- Seals the open front end of a drone's cooling duct against the inside of the fuselage's front wall, so that rain in the duct cannot reach the electronics beside it.
- Datum: duct centreline x = 0; hull seam y = 0, up positive; mm.
- Duct end: side walls from x = ±35.8 to ±37.4, floor from y = 34.0 to 35.6, open at the top.
- Front wall: flat, with a window from x = -30 to 30 that starts at y = 35.5. Water runs over the duct's floor and out through it.
- Two 1.75 mm screw holes go through the wall at x = ±38, y = 49; their screws come from outside. At the wall's upper edge, from y = 129 to 132, ledges stand inward from x = ±41.2 outward.
- Gap between duct and wall: 2.
- At y = 132 another seal lies on the upper edges of duct and wall, under the top cover. It is open over the duct, where air and rain come in through the cover's vents.
- The duct is fitted first; the wall comes down over it and slides past its end.
- Drone used in rain, heat and frost. 8,000 a year.

The duct has three walls at this end, so the seal is a U with its open side up, and its two ends meet the upper seal at y = 132.

Closed-cell foam takes up moulding tolerances at low force and does not soak up water. At 3 mm thick in a 2 mm gap it is squeezed by a third. It is a flat shape, so a steel-rule die cuts it from sheet, and it is bonded to the front wall before that wall goes on.

The sides run from x = 33 to 40.5. The duct's edge then lands about 3 mm from either border, which allows for hand placing; the ledges leave 0.7 mm on each side and keep the U in the middle. The foam stays on the wall beside the window and covers the two screw holes, with 1.6 mm to spare. The bottom strip reaches from y = 30 to 36. Its upper edge stands only 0.4 mm above the duct's floor, so it hardly dams the water, and the spare width lies below.

Without a guide, the seal may not survive its fitting. When the wall has 5.6 mm left to come down, the strip's square lower edge meets the end of the duct's floor, stands about 1 mm too far out to pass it, and can roll up or tear off, which would let water through. The floor is only 1.6 mm thick, too thin for a chamfer steep enough to push the foam aside. The wall is therefore fitted over a guide: a smooth steel strip 0.2 mm thick, 70 mm wide and 150 mm long, held in the duct with its foot just in front of the floor's end and leaning back above it. The foam slides down the strip, which is then drawn out through the duct's open top.

The model, in OpenSCAD:

```openscad
// Duct gasket.

$fn = 96;

TOWER_TOP = 132;
FOAM_T = 3;
SINK_Z = 36;
SINK_HALF = 35;
DUCT_HALF = SINK_HALF + 2;

function both_sides(half) =
    concat(half, [for (k = [len(half) - 1 : -1 : 0]) [-half[k][0], half[k][1]]]);

corners = both_sides([
    [DUCT_HALF + 3.5, SINK_Z - 6],
    [DUCT_HALF + 3.5, TOWER_TOP],
    [DUCT_HALF - 4, TOWER_TOP],
    [DUCT_HALF - 4, SINK_Z]
]);

linear_extrude(height = FOAM_T)
    polygon(corners);
```
